This is the beam between shoulder and elbow of a light robot arm, whose axes are 270 mm apart. At the shoulder it enters a socket 39.7 × 19.7 mm and 12 mm deep, whose floor is 38 mm from the shoulder axis; two M5 screws come through the floor, 10 mm either side of centre. At the other end it meets a servo case 40 mm wide and 20 mm high, which ends 29 mm short of the elbow axis. Flat plates join beam and servo on all four faces. They need M3 screws 33.5 and 41.5 mm from the elbow axis, at mid-height on the sides and 10 mm either side of centre above and below. A 3 mm lead should run along the beam, protected. Bending at the shoulder reaches 7.8 N m. Budget for 400 a year, with no tooling of our own.

A standard 20 × 40 mm slotted extrusion in aluminium 6063-T6 answers most of this as bought. It matches the servo's case, so the joining plates stay flat. Its six slots take M3 slot nuts wherever the plates need them, and a side slot holds the lead.

Length follows from the neighbours: 270 − 38 − 29 = 203 mm. The bar is sawn, and both ends are milled to length.

Extrusions vary in size, so the shoulder end is skimmed by 0.2 mm per face over 12.5 mm. That gives 39.6 × 19.6 mm and 0.1 mm of play in the socket. The two core bores lie 10 mm from centre and are tapped M5, 12 mm deep.

Strength is ample. Counting only the outer skins between the slots, 7.8 N m gives about 13 MPa at the skimmed end.

The part in CadQuery (millimetres):

```python
"""Upper arm profile: origin in the middle of its shoulder end, 38 mm from the shoulder axis; y runs toward the elbow, z is up."""

import cadquery as cq

UPPER_ARM = 270
SMALL_FAR = 29
FORK_SEAT = 38
FORK_END = 50
PROFILE_W, PROFILE_H, PROFILE_CORNER, CORE_D = 40, 20, 1.5, 4.2
CORE_X = (PROFILE_W - PROFILE_H) / 2
SLOT_W, SLOT_LIP, SLOT_CAVITY, SLOT_KNEE, SLOT_DEPTH = 6.2, 1.5, 11, 3.3, 6.1
VOID = [(3, 8.2), (3, 6), (6.1, 2.9)]
SKIM, SKIM_RUN_OUT = 0.2, 0.5  # an end that goes into a socket is milled under the extrusion's smallest size
TENON_W, TENON_H = PROFILE_W - 2 * SKIM, PROFILE_H - 2 * SKIM
UPPER_PROFILE_L = UPPER_ARM - SMALL_FAR - FORK_SEAT
UPPER_TENON_L = FORK_END - FORK_SEAT + SKIM_RUN_OUT
PROFILE_END_HOLE_D, PROFILE_END_HOLE_DEPTH = 5, 12


def mirrored(half):
    """The corners of an outline that is the same on both sides of u = 0."""
    return [*half, *[(-u, v) for u, v in reversed(half)]]


def along(length):
    """The length of an extrusion from the XZ plane toward the elbow."""
    return -length


cores = [(-CORE_X, 0), (CORE_X, 0)]

floor = SLOT_CAVITY / 2 - (SLOT_DEPTH - SLOT_KNEE)
slot = (
    cq.Workplane("XZ", origin=(0, 0, PROFILE_H / 2))
    .polyline(mirrored([(SLOT_W / 2, 0), (SLOT_W / 2, -SLOT_LIP), (SLOT_CAVITY / 2, -SLOT_LIP), (SLOT_CAVITY / 2, -SLOT_KNEE), (floor, -SLOT_DEPTH)]))
    .close()
    .extrude(along(UPPER_PROFILE_L))
)
void = (
    cq.Workplane("XZ")
    .polyline(mirrored([*VOID, *[(u, -v) for u, v in reversed(VOID)]]))
    .close()
    .extrude(along(UPPER_PROFILE_L))
)

profile = (
    cq.Workplane("XZ")
    .rect(PROFILE_W, PROFILE_H)
    .extrude(along(UPPER_PROFILE_L))
    .edges("|Y")
    .fillet(PROFILE_CORNER)
    .cut(void)
    .cut(cq.Workplane("XZ").pushPoints(cores).circle(CORE_D / 2).extrude(along(UPPER_PROFILE_L)))
)
for side in (-1, 1):
    for turn in (0, 180, 90 * side):
        profile = profile.cut(slot.rotate((0, 0, 0), (0, 1, 0), turn).translate((side * CORE_X, 0, 0)))

tenon_skim = (
    cq.Workplane("XZ")
    .rect(2 * PROFILE_W, 2 * PROFILE_H)
    .rect(TENON_W, TENON_H)
    .extrude(along(UPPER_TENON_L))
)
end_holes = (
    cq.Workplane("XZ")
    .pushPoints(cores)
    .circle(PROFILE_END_HOLE_D / 2)
    .extrude(along(PROFILE_END_HOLE_DEPTH))
)

result = profile.cut(tenon_skim).cut(end_holes)
```
